At the front of a 5 t workshop cart, two parallel members carry the pivots of a rocking caster axle; design one of them (120 a year). It runs forward from the front face of a cross beam to the inside of an end bar 645 mm away, 160 mm to one side of the cart's centreline. Its top lies flush under the welded deck plate, level with the 120 mm high end bar and with the cross beam, whose long edges are rounded to a radius of 30 mm. Pivot lugs are welded across both undersides, 90 to 229 mm before and behind a point 375 mm from the cross beam, where a spring's arm joins the outer side. Below, the rocker's top edge lies 152 mm under the deck, and 25 mm stop blocks must fit between. In reverse the casters push up with 58 kN in all, 485 mm from the cross beam; the rocker adds up to 11.6 kN m at 375 mm, or 11.6 / 0.32 = 36 kN on one member. It is used indoors.

I treat the member as a cantilever from the cross beam and ignore any help from the end bar and the deck. Half the casters' push and the rocker's share give a root moment of 29 × 0.485 + 36 × 0.375 = 27.6 kN m.

A square tube of 120 × 120 × 16 mm in S355 has a section modulus of about 182 cm³ with its rounded corners. That gives 152 MPa, less than half the yield stress, which leaves room for the welds at the root.

The height of 120 mm matches the end bar, so both support the deck at one level. With the 25 mm stop blocks it leaves about 7 mm above the rocker's edge, which is the rocker's swing. The flat underside gives the lugs and blocks a straight weld seat.

The tube is sawn square to 645 mm and welded at both ends. It needs no holes, so one saw cut at each end finishes it before it is painted with the frame.

The square end doesn't seat fully on the cross beam, though. The beam's rounded upper edge leaves a gap before the tube's top wall, from 3.5 mm at the wall's inside to 30 mm at the deck. A fillet can't bridge that, and without its top wall the root falls far short of 182 cm³. So I fill the gap with a butt weld over the wall's full 16 mm, and carry it down round the tube's corners until the gap closes. The rounded edge serves as the weld's bevel, so the tube's end stays square. The weld is about 1.8 cm² in section, which takes several runs, and it is ground flush before the deck goes on.

CAD program (build123d, mm):

```python
"""Nose beam, lying along x. The origin is the middle of the tube: 322.5 mm from the cross beam's face and 60 mm under the deck plate."""

from build123d import *

DECK_L = 3500
OVERHANG = 15
HALF_L = DECK_L / 2 - OVERHANG
BAND = (40, 120)  # flat bar
CROSS = (180, 180, 20, 30)
RIB = (120, 120, 16, 24)  # this member's square tube: wide, high, wall, outer corner radius
CROSS_Y = (-960, 200, 560, 1160, 1500)
MAIN_FRONT = CROSS_Y[0] - CROSS[0] / 2
NOSE_L = HALF_L - BAND[0] + MAIN_FRONT


def tube_section(w, h, wall, r):
    with BuildSketch() as section:
        RectangleRounded(w, h, r)
        RectangleRounded(w - 2 * wall, h - 2 * wall, r - wall, mode=Mode.SUBTRACT)
    return section.sketch


section = RIB
length = NOSE_L  # sawn square; a butt weld fills the gap between the top wall and the cross beam's rounded edge

with BuildPart() as tube:
    extrude(Plane.YZ * tube_section(*section), amount=length / 2, both=True)

result = tube.part
```
